- Holds the outer ring of a servo motor's fixed bearing against its shoulder in the front housing.
- Datum: flange face; lengths run rearward.
- Bearing: 52 outside, rear face at 37, in a 52 bore that ends in a flat boss face at 40.8.
- Six M5 screws come from the front on a 75 circle, at 0°, 60° and so on, and end at 50.5. They are tightened to 2.2 N m by someone who cannot see this part's far side.
- A 3 mm dowel stands 3 out of the boss face, at radius 30.5, 0°.
- The shaft, 31 across, turns through the middle.
- The housing's room is 91 across; the winding starts at 78.
- Thrust 150 N, about 100 °C, 3,000 a year.

All the clamping force should reach the bearing and none the boss. The ring's face lies 3.8 below the boss, so the plate has a pilot 4 long and stops 0.2 short of the boss. The pilot is 51.8 across to enter the 52 bore, and the 45 mm bore leaves 7 mm round the shaft.

The threads are in the plate itself, so that no nuts need holding behind it while the screws are turned from the front. Behind the pilot it is 8 thick, 1.6 times the screw's diameter, and the screws come 1.5 out of the far side. In S235 that is ample for the 2.2 kN that each screw gives at 2.2 N m.

A 3.2 mm hole drops over the dowel and lines up all six threads before the first screw goes in. The outside, 86, clears the housing by 2.5. The plate is turned from tube, drilled, tapped and zinc-plated.

CAD program (FreeCAD, mm):

```python
"""Clamp plate. z = 0 is the pilot's face on the bearing, 37 behind the flange face; z runs rearward."""

import FreeCAD as App
import Part
from FreeCAD import Vector
from math import cos, radians, sin

RIBS = 6
FACE_SCREW_CIRCLE = 75
LEAD_IN = 0.5
DOWEL_HOLE = 3.2
PLATE_DOWEL_AT = (30.5, 0)
FRONT_BEARING = (25, 52, 15)
PLATE_D = 86
PLATE_BORE = 45
PLATE_T = 8
PLATE_PILOT_H = 4


def polar(radius, angle):
    return radius * cos(radians(angle)), radius * sin(radians(angle))


def on_circle(diameter, count, start=0):
    return [polar(diameter / 2, start + 360 * k / count) for k in range(count)]


FACE_SCREWS = on_circle(FACE_SCREW_CIRCLE, RIBS)
PLATE_DOWEL = polar(*PLATE_DOWEL_AT)

PLATE_PILOT_R = FRONT_BEARING[1] / 2 - 0.1
PLATE_OUTLINE = [(PLATE_PILOT_R - 0.3, 0), (PLATE_PILOT_R, 0.3), (PLATE_PILOT_R, PLATE_PILOT_H), (PLATE_D / 2 - LEAD_IN, PLATE_PILOT_H),
                 (PLATE_D / 2, PLATE_PILOT_H + LEAD_IN)]

top = PLATE_PILOT_H + PLATE_T
section = [(PLATE_BORE / 2, 0), *PLATE_OUTLINE, (PLATE_D / 2, top), (PLATE_BORE / 2, top)]
profile = Part.makePolygon([Vector(r, 0, z) for r, z in section + section[:1]])
plate = Part.Face(profile).revolve(Vector(0, 0, 0), Vector(0, 0, 1), 360)

holes = [Part.makeCylinder(5 / 2, top + 2, Vector(x, y, -1)) for x, y in FACE_SCREWS]
holes.append(Part.makeCylinder(DOWEL_HOLE / 2, top + 2, Vector(*PLATE_DOWEL, -1)))

result = plate.cut(holes)
Part.show(result)
```
